- Carries the electronics in a marking robot's sealed box, so that they are wired on the bench, and spreads the motor driver's heat.
- Datum: box centre (x, y in mm).
- Rests on bosses with M5 inserts at (±145, ±103). Room: 350 × 254, less 20 mm round posts at (±173, ±125).
- Under the tray: 6.5 mm to the floor, 3.5 mm to its ribs. Four more bosses touch it at (±120, ±103).
- M4 units: driver (26, 138; -43, 7); modem (10; 52, 108); relay (75; 54, 96); fuse block (130; 39, 85). Each lists its x, then its y values.
- M3 boards, 10 mm above the tray: control (-147, -82, -17; -59, 31); brake (-41, 119; -106, -72) and (39, -90).
- Computer, M2.5, same height: (-89, -31; 47.5, 96.5).
- Load: 1 kg at 3 g.
- Dry. 300 a year.

Everything must be screwed down from above, because nobody reaches under the tray once it is in the box. So the threads belong to the tray: ten holes of 5.4 mm for M4 clinch nuts under the heavy units, and fifteen of 4.2 mm for pressed standoffs under the boards.

I choose 2 mm 5052-H32. It conducts heat well, is soft enough for clinched parts, and is thick enough to hold them. The driver sits flat on it. At 30 N over the whole tray, stiffness needs no folded edges, so it stays a flat laser-cut blank. The clinch and standoff seats are drilled afterwards in a jig, since their fit decides how they hold.

The outline is 312 × 232 with 12 mm corners. It covers every fixing and leaves about 19 mm at the sides and 11 mm at the ends for fingers and cables. The modem's nut at (10, 108) sets the 232 mm: an M4 clinch nut needs about 7 mm to the edge, or the edge bulges and the nut can work loose. A 228 mm blank would leave it only 6 mm; this one gives it 8 mm. Four 5.5 mm holes take the M5 screws.

The part in build123d (millimetres):

```python
"""Tray. Carries the electronics, and spreads the motor driver's heat."""

from build123d import *

CLEAR = {2.5: 2.9, 3: 3.4, 4: 4.5, 5: 5.5, 6: 6.6, 8: 9, 12: 13}  # clearance holes by thread
BOX_BOLT_Y = 103
SHEET_T = 2
TRAY, TRAY_R, TRAY_SCREW_X = (312, 232), 12, 145  # leaves the modem's outer clinch nut 8 to the edge
STANDOFF_D = 4.2
BOARD_AT = (-82, -14)
BOARD_HOLES = [(x, y) for x in (-65, 0, 65) for y in (-45, 45)]
BRAKE_AT = (39, -89)
BRAKE_HOLES = [(0, -1), *((x, y) for x in (-80, 80) for y in (-17, 17))]
COMPUTER_AT = (-70, 72)
COMPUTER_HOLES = [(x, y) for x in (-19, 39) for y in (-24.5, 24.5)]
DRIVER_AT = (82, -18)
DRIVER_HOLES = [(x, y) for x in (-56, 56) for y in (-25, 25)]
MODEM_AT = (10, 80)
MODEM_HOLES = [(0, y) for y in (-28, 28)]
RELAY_AT = (75, 75)
RELAY_HOLES = [(0, y) for y in (-21, 21)]
FUSE_AT = (130, 62)
FUSE_HOLES = [(0, y) for y in (-23, 23)]


def spread(at, points):
    return [(at[0] + x, at[1] + y) for x, y in points]


UNIT_SCREWS = spread(DRIVER_AT, DRIVER_HOLES) + spread(MODEM_AT, MODEM_HOLES) + spread(RELAY_AT, RELAY_HOLES) + spread(FUSE_AT, FUSE_HOLES)
BOARD_SCREWS = spread(BOARD_AT, BOARD_HOLES) + spread(BRAKE_AT, BRAKE_HOLES)
TRAY_SCREWS = [(side * TRAY_SCREW_X, way * BOX_BOLT_Y) for way in (-1, 1) for side in (-1, 1)]
CLINCH = {4: (5.4, 7.9, 2), 5: (6.4, 8.7, 2)}  # hole, body, height

with BuildPart() as tray:
    with BuildSketch():
        RectangleRounded(*TRAY, TRAY_R)
        for places, hole in ((TRAY_SCREWS, CLEAR[5]), (UNIT_SCREWS, CLINCH[4][0]), (BOARD_SCREWS + spread(COMPUTER_AT, COMPUTER_HOLES), STANDOFF_D)):
            with Locations(*places):
                Circle(hole / 2, mode=Mode.SUBTRACT)
    extrude(amount=SHEET_T)

result = tray.part
```
